The moving part of an enclosed belt axis: it joins guide, belt and tool. Origin: base of the body, centre line, carriage's middle.

- Tool plate at height 118: M6 at x ±20, ±60, ±100 and a 6 H7 hole at x 0, all at y ±43.
- Two guide blocks, 77.5 × 63, tops at 63, centres x ±42; four M5 each from below, 40 × 53 apart. Their edges at y +31.5 must align. Grease ports on top at x ±11.75, fed from outside.
- Body: chamber 72 wide up to height 81; slot 46 wide, top at 95.
- Belt: 30 wide, 8 mm pitch, teeth down, back at 79.6. Both cut ends attach here, pulling 2,200 N.
- Buffers at each end: 20 diameter, height 62, y ±12.5; 8 kN.
- A sealing strip 58 wide passes through lengthwise, cresting at 110.
- Two belt clamps, plates 58 × 45 × 5: M4 at x ±68 and ±92, y ±19.
- Two strip guides, 18 × 50, seated at height 102.5 from x ±30 outward: M3 at x ±37, y ±19.
- Cover 73.6 wide, underside at 114.5; beneath it at each end an end cap's tongue, 14 long and 6 thick. Both share M3 screws at x ±107, y ±33.5.
- On the sides, M3 at height 107: sensor flag at x ±26, y -50; limit vane at x ±72, y +50.
- Payload 60 kg, thrust 1,100 N; 200 a year.

Everything here must hold its place relative to the guide, so I mill one piece from 6061-T6 billet.

The table is 228 × 100 mm. A neck 44 mm wide passes the slot with 1 mm each side, and a foot 69 mm wide spreads out below; the carriage therefore enters from the body's end. Both blocks bear on one shoulder, 5 mm high, so one cut aligns them.

An open lane 31 mm wide runs through neck and table, and the belt's ends are laid in from above. Seven tooth gaps at each end take 2,200 / 7 = 314 N apiece. The neck becomes two walls 6.5 mm thick and 100 long, ample for 1,100 N. Past the neck the table is open 60 mm wide, for the strip and for reaching the belt's clamps.

Lugs 25 mm thick reach down to height 54 to meet the buffers. Grease goes in at the side, down one neck wall and across under the lane; drilled ways, plugged.

The part in build123d (millimetres):

```python
"""Carriage."""

from build123d import *

WIDTH = 100
HEIGHT = 95
SIDE = WIDTH / 2
AXIS_Z = HEIGHT / 2
LEAD_IN, EDGE = 0.5, 0.3  # chamfers: a bore's usual lead-in; that of the dowel holes
SEAT_Z = 33
GUIDE_W = 63
GUIDE_H = 30
GUIDE_X = 42
GUIDE_PORT = 30.25
GUIDE_HOLES = [(x, y) for x in (-20, 20) for y in (-26.5, 26.5)]
BELT_PITCH = 8
BELT_W = 30
BELT_BACK = 2.2
TOOTH_H = 3.4
PULLEY_R = 29.87
LAND_Z = AXIS_Z + PULLEY_R
BACK_Z = LAND_Z + BELT_BACK
TABLE_L, TABLE_Z, TOOL_Z, LEDGE_Y = 228, 96.5, 118, 37
TOOL_HOLES, TOOL_ROW, TOOL_DOWEL, TOOL_DEPTH = (-100, -60, -20, 20, 60, 100), 43, 6, 12  # M6, and 6 H7 in the middle
LID_Z = 114.5
LID_SCREWS = [(x, y) for x in (-107, 107) for y in (-33.5, 33.5)]
CHANNEL_Y, CHANNEL_Z, HUMP_X, HUMP_Z = 30, 102.5, 30, 107  # way of the sealing strip
NECK_X, NECK_Y, CORNER_R, WAY_R = 50, 22, 4, 6.5
DATUM_Y, DATUM_H, DATUM_R = GUIDE_W / 2, 5, 10.5  # both blocks' reference edges bear on this shoulder, on the rail's datum side
FOOT_Y, FOOT_Z, GUIDE_SCREW_DEPTH = DATUM_Y + 3, SEAT_Z + GUIDE_H, 12
FOOT_TOP = BACK_Z - 0.1  # the clamps squeeze the belt by so much before they seat
LUG_X, LUG_Z = 84, 54  # the lugs meet the buffers
LANE_Y, LANE_Z = BELT_W / 2 + 0.5, LAND_Z - TOOTH_H - 0.5  # the belt's ends are laid from above into an open lane
CLAMP_TEETH, CLAMP_X, CLAMP_GAP_R, CLAMP_GAP_DEPTH, CLAMP_GAP_Y = 7, 80, 2.5, 3.5, LANE_Y - 0.25  # teeth in the lane's floor take the pull
CLAMP_GAPS = [CLAMP_X + BELT_PITCH * (k - CLAMP_TEETH // 2) for k in range(CLAMP_TEETH)]
NOSE_X = CLAMP_GAPS[-1] + 5  # the lane ends on a land, 0.55 short of the belt's next tooth
CLAMP_SCREWS, CLAMP_SCREW_DEPTH = [(x, y) for x in (-12, 12) for y in (-19, 19)], 8.5
GREASE_X, GREASE_Y, GREASE_Z, GREASE_LOW = GUIDE_X - GUIDE_PORT, (LANE_Y + NECK_Y) / 2, 102, 70  # in from the side, down the neck, across under the lane
GREASE_D = 3.3
GREASE_OUTLET_D = 2.5
GREASE_PLUG_DEPTH = 5.3
TONGUE_L = 14
TONGUE_Z = 108.5
SHOE_SCREW_X = 7
SHOE_SCREW_Y = 19
FLAG_SCREW_X = 26
FLAG_SCREW_Z = 107
VANE_SCREW_X = 72
PITCH = {3: 0.5, 4: 0.7, 5: 0.8, 6: 1}
BELOW = (Align.CENTER, Align.CENTER, Align.MAX)


def outline(points):
    """A face inside the corners (x, y) or (x, y, radius)."""
    with BuildSketch() as sketch:
        with BuildLine():
            FilletPolyline(*[p[:2] for p in points], radius=[p[2] if len(p) > 2 else 0 for p in points], close=True)
        make_face()
    face = sketch.face()
    return face if face.normal_at().Z > 0 else -face


def oblong(x0, x1, y0, y1, r=0):
    return [(x0, y0, r), (x1, y0, r), (x1, y1, r), (x0, y1, r)]


def facing(origin, normal):
    return Plane(origin, z_dir=normal)


def brick(x, y, z, mode=Mode.ADD):
    """A box between the limits x, y and z."""
    with Locations((min(x), min(y), min(z))):
        Box(abs(x[1] - x[0]), abs(y[1] - y[0]), abs(z[1] - z[0]), align=Align.MIN, mode=mode)


def drilled(d, depth):
    Cylinder(d / 2, depth, align=BELOW, mode=Mode.SUBTRACT)


def core_depth(size, depth):
    return depth + 2.5 * PITCH[size]


def tapped(size, depth):
    """A blind thread, with the tap drill's hole under it."""
    drilled(size, depth)
    drilled(size - PITCH[size], core_depth(size, depth))


def mouth(d, lead=LEAD_IN):
    """The lead-in of a bore."""
    Cone(d / 2, d / 2 + lead, lead, align=BELOW, mode=Mode.SUBTRACT)


GUIDE_SCREWS = [(s * GUIDE_X + x, y) for s in (-1, 1) for x, y in GUIDE_HOLES]
NOSE_SCREWS = [(s * (CLAMP_X + x), y) for s in (-1, 1) for x, y in CLAMP_SCREWS]
SHOE_SCREWS = [(s * (HUMP_X + SHOE_SCREW_X), y) for s in (-1, 1) for y in (-SHOE_SCREW_Y, SHOE_SCREW_Y)]
TONGUE_SEAT = oblong(TABLE_L / 2 - TONGUE_L - CORNER_R, TABLE_L / 2 + 3 * CORNER_R, -LEDGE_Y, LEDGE_Y, CORNER_R)
SHOE_SEAT_PLAN, STRIP_WAY = (oblong(x, TABLE_L / 2 + 2 * WAY_R, -CHANNEL_Y, CHANNEL_Y, WAY_R) for x in (HUMP_X, NECK_X))
BLOCK_SEAT = oblong(-LUG_X, LUG_X, -SIDE, DATUM_Y, DATUM_R)
LANE_WELL = oblong(-CLAMP_GAPS[0], CLAMP_GAPS[0], -LANE_Y, LANE_Y, WAY_R)
CARRIAGE_GAPS = [s * x for s in (-1, 1) for x in CLAMP_GAPS]
GREASE_WAYS = (-GREASE_X, GREASE_X)
SMALL_SCREW_DEPTH, NIPPLE_DEPTH = 7, 7
GREASE_INLET_L, GREASE_RISER_L, GREASE_CROSS_L = SIDE - GREASE_Y + 1.5, GREASE_Z - FOOT_Z - 1, FOOT_Y + 1.5


def tooth_slot():
    """The room that a ball mill leaves across the lane; the ball's centre is z = 0."""
    with BuildPart() as slot:
        with BuildSketch():
            SlotCenterToCenter(2 * CLAMP_GAP_Y, 2 * CLAMP_GAP_R, rotation=90)
            split(bisect_by=Plane.YZ)
        revolve(axis=Axis.Y, revolution_arc=180)
        with BuildSketch():
            SlotCenterToCenter(2 * CLAMP_GAP_Y, 2 * CLAMP_GAP_R, rotation=90)
        extrude(amount=BELT_BACK + TOOTH_H)
    return slot.part


gap = tooth_slot()
with BuildPart() as carriage:
    brick((-TABLE_L / 2, TABLE_L / 2), (-SIDE, SIDE), (TABLE_Z, TOOL_Z))
    brick((-NECK_X, NECK_X), (-NECK_Y, NECK_Y), (FOOT_TOP, TABLE_Z))
    brick((-NOSE_X, NOSE_X), (-FOOT_Y, FOOT_Y), (LUG_Z, FOOT_TOP))
    brick((-LUG_X, LUG_X), (-FOOT_Y, FOOT_Y), (LUG_Z, FOOT_Z - DATUM_H), Mode.SUBTRACT)
    extrude(Plane.XY.offset(FOOT_Z) * outline(BLOCK_SEAT), -DATUM_H, mode=Mode.SUBTRACT)
    for y, z in ((LEDGE_Y, LID_Z), (CHANNEL_Y, HUMP_Z), (LANE_Y, LAND_Z)):
        brick((-TABLE_L, TABLE_L), (-y, y), (z, TOOL_Z), Mode.SUBTRACT)
    for s in (-1, 1):
        for corners, z in ((SHOE_SEAT_PLAN, CHANNEL_Z), (TONGUE_SEAT, TONGUE_Z), (STRIP_WAY, FOOT_TOP)):
            extrude(Plane((0, 0, z), (s, 0, 0), (0, 0, 1)) * outline(corners), TOOL_Z - z, mode=Mode.SUBTRACT)
    extrude(Plane.XY.offset(LANE_Z) * outline(LANE_WELL), LAND_Z - LANE_Z, mode=Mode.SUBTRACT)
    with Locations(*[(x, 0, LAND_Z - CLAMP_GAP_DEPTH + CLAMP_GAP_R) for x in CARRIAGE_GAPS]):
        add(gap, mode=Mode.SUBTRACT)
    with Locations(*[(x, s * TOOL_ROW, TOOL_Z) for x in TOOL_HOLES for s in (-1, 1)]):
        tapped(6, TOOL_DEPTH)
    with Locations(*[(0, s * TOOL_ROW, TOOL_Z) for s in (-1, 1)]):
        drilled(TOOL_DOWEL, TOOL_DEPTH)
        mouth(TOOL_DOWEL, EDGE)
    with Locations(*[facing((x, y, FOOT_Z), (0, 0, -1)) for x, y in GUIDE_SCREWS]):
        tapped(5, GUIDE_SCREW_DEPTH)
    with Locations(*[(x, y, FOOT_TOP) for x, y in NOSE_SCREWS]):
        tapped(4, CLAMP_SCREW_DEPTH)
    with Locations(*[(x, y, TONGUE_Z) for x, y in LID_SCREWS]):
        drilled(3, TONGUE_Z - TABLE_Z)
    with Locations(*[(x, y, CHANNEL_Z) for x, y in SHOE_SCREWS]):
        tapped(3, SMALL_SCREW_DEPTH)
    with Locations(*[facing((s * x, side * SIDE, FLAG_SCREW_Z), (0, side, 0)) for x, side in ((FLAG_SCREW_X, -1), (VANE_SCREW_X, 1)) for s in (-1, 1)]):
        tapped(3, SMALL_SCREW_DEPTH)
    with Locations(*[facing((x, SIDE, GREASE_Z), (0, 1, 0)) for x in GREASE_WAYS]):  # one grease way to each guide block
        tapped(6, NIPPLE_DEPTH)
        drilled(GREASE_D, GREASE_INLET_L)
    with Locations(*[facing((x, GREASE_Y, FOOT_Z), (0, 0, -1)) for x in GREASE_WAYS]):
        drilled(4, GREASE_PLUG_DEPTH)
        drilled(GREASE_D, GREASE_RISER_L)
    with Locations(*[facing((x, FOOT_Y, GREASE_LOW), (0, 1, 0)) for x in GREASE_WAYS]):
        drilled(4, GREASE_PLUG_DEPTH)
        drilled(GREASE_D, GREASE_CROSS_L)
    with Locations(*[facing((x, 0, FOOT_Z), (0, 0, -1)) for x in GREASE_WAYS]):
        drilled(GREASE_OUTLET_D, GREASE_LOW - FOOT_Z)

result = carriage.part
```
